The suction frame of a glass lifter has a rail on each side of its centre. A short arm stands out from the middle of each rail and carries one suction cup. Distances are from the frame's centre.

- Rail: 50 mm square, outer face at 190 mm; the arm is welded to it.
- Cup axis: at 350 mm, square to the glass.
- The cup's stem slides in a bush of 28 mm nominal diameter, pressed through the arm. The bush's flange and its retaining ring stand 50.8 mm apart, on either side of the arm.
- Load at the cup: 2.6 kN in any direction, if half of the cups have failed.
- The outer end must accept a standard tube plug and lie no farther out than 500 mm.
- 300 a year.

The bush sets the arm's depth: 50 mm between flange and ring, with 0.8 mm to spare. A 50 × 50 × 4 square tube gives that depth, matches the rail for welding and takes a standard plug. It is sawn square from S355, 270 mm long, and ends at 460 mm.

The cup pulls 160 mm from the weld, so 2.6 kN gives 0.42 kNm. On a modulus of about 9,500 mm³ that is 44 MPa. A load along the glass also twists the tube, which a closed section resists well.

The bush hole goes through both walls, so the bush is held in two walls 42 mm apart. It is reamed to 28 mm after welding, because a hole made before would move with the heat and tilt the cup.

The part in CadQuery (millimetres):

```python
"""Middle arm."""

import cadquery as cq

TUBE, TUBE_WALL = 50, 4  # square tube of the suction frame
CUP_PITCH = (620, 700)
RAIL_Y = 165
ARM_REACH = 460
STEM_BUSH_D = 28


def panel(w, h, r):
    return cq.Sketch().rect(w, h).vertices().fillet(r).reset()


def tube_section(w, h, wall):
    """A hollow section to EN 10219."""
    return panel(w, h, 2 * wall).face(panel(w - 2 * wall, h - 2 * wall, wall), mode="s")


def square_tube(start, end, size=TUBE, wall=TUBE_WALL):
    """Along z."""
    return (
        cq.Workplane("XY", origin=(0, 0, start))
        .placeSketch(tube_section(size, size, wall))
        .extrude(end - start)
    )


stem_hole = (
    cq.Workplane("XZ", origin=(0, 0, CUP_PITCH[1] / 2))
    .circle(STEM_BUSH_D / 2)
    .extrude(TUBE, both=True)
)
tube = square_tube(RAIL_Y + TUBE / 2, ARM_REACH).cut(stem_hole)

result = tube
```
